A gripper arm lies across a carriage plate and needs a block that joins the two. The arm is a tube 25 wide and 50 high, resting on the plate, with a solid insert inside it where the block's screws cross. Datum: the plate's centreline, its top, and the side of the arm that meets the block.

The arm has six 6.6 mm cross holes, at −17, 15 and 47 mm from the centreline, 12 and 38 mm above the plate. M6 × 35 screws come through them from the far side. The plate is 120 wide and 20 thick. Two 9 mm slots, 32 mm either side of centre, take M8 × 35 screws from below with 1.6 mm washers. A 12 mm wide guide key on the centreline stands 3 mm above the plate and is held by two M4 screws, 6.5 and 18.5 mm from the block's far side.

The arm loads the joint with 29 N m about an axis square to its side, and an emergency stop adds 270 N along it. The joint must slide along the slots for setting. Keep moving mass low. One per machine, 50 a year.

The block needs one true face for the arm and one for the plate, square to each other. I mill it from 6061 flat bar, which is light, and cut the arm's seat and its threads in one set-up. It is then anodised.

It is 100 long and 25 thick. The M6 threads are 13 deep and the M8 threads 17 deep. They cross in height, but the two sets are staggered by 15 mm along the block, so about 8 mm of metal stays between them. Shared over six M6 screws, 29 N m puts about 200 N on the worst one.

The block is 50 high, level with the tube, and weighs about 0.32 kg. The arm seats on the plate and the side face alone, so a lip over the tube would have to clear it and would carry nothing. A block 66 high, with a lip that reaches 18 mm over the tube, would add about 0.18 kg of moving mass, over half of what this one weighs. A keyway, 12 × 3 with small lead-ins, crosses the underside and takes the guide key.

The model, in FreeCAD:

```python
"""Arm clamp. The origin is the middle of the block's length, 7 mm to the plus side of the plate's centreline, on the arm's side face and 25 mm above the plate."""

import FreeCAD as App
import Part
from FreeCAD import Vector

PITCH = {4: 0.7, 6: 1, 8: 1.25}
LEAD_IN = 0.4
FRONT = Vector(0, -1, 0)
UP = Vector(0, 0, 1)
CAR_X = 250
CAR_SLOT_X = 32
ARM_H = 50
ROOT_X, ROOT_L, ROOT_T, ROOT_CHAMFER = 257, 100, 25, 2
ROOT_SCREW_XS, ROOT_SCREW_Z = (-24, 8, 40), 13
KEYWAY_W = 12
KEYWAY_DEPTH = 3
GUIDE_KEY_SCREW_YS = (6.5, 18.5)


def tapped_holes(d, depth, along, at):
    """Blind tapped holes, each with its tap drill going three pitches deeper."""
    drilled_depth = depth + 3 * PITCH[d]
    drilled_size = round(20 * (d - PITCH[d])) / 20
    tools = []
    for p in at:
        tools.append(Part.makeCylinder(d / 2, depth, p, along))
        tools.append(Part.makeCylinder(drilled_size / 2, drilled_depth, p, along))
    return tools


def groove(origin, length, width, depth):
    """A groove with lead-ins along -y; its mouth lies along x, and it goes in along z."""
    half = [(width / 2 + LEAD_IN, 0), (width / 2, LEAD_IN), (width / 2, depth)]
    corners = half + [(-x, z) for x, z in reversed(half)]
    points = [origin + Vector(x, 0, z) for x, z in corners]
    outline = Part.makePolygon(points + points[:1])
    return Part.Face(outline).extrude(FRONT * length)


def grid(xs, ys, zs):
    return [Vector(x, y, z) for x in xs for y in ys for z in zs]


def both(half, middle=0):
    return (middle - half, middle + half)


ROOT_HOLES = [
    (6, 13, FRONT, grid(ROOT_SCREW_XS, [0], both(ROOT_SCREW_Z))),
    (8, 17, UP, grid(both(CAR_SLOT_X, CAR_X - ROOT_X), [-ROOT_T / 2], [-ARM_H / 2])),
    (4, 9, UP, grid([CAR_X - ROOT_X], [y - ROOT_T for y in GUIDE_KEY_SCREW_YS], [KEYWAY_DEPTH - ARM_H / 2])),
]

foot = -ARM_H / 2  # level with the tube
block = Part.makeBox(ROOT_L, ROOT_T, ARM_H, Vector(-ROOT_L / 2, -ROOT_T, foot))
front_edges = [e for e in block.Edges if abs(e.CenterOfMass.y + ROOT_T) < 0.001]
block = block.makeChamfer(ROOT_CHAMFER, front_edges)
block = block.cut(groove(Vector(CAR_X - ROOT_X, 0, foot), ROOT_T, KEYWAY_W, KEYWAY_DEPTH))
for d, depth, along, at in ROOT_HOLES:
    for tool in tapped_holes(d, depth, along, at):
        block = block.cut(tool)

result = block.removeSplitter()
Part.show(result)
```
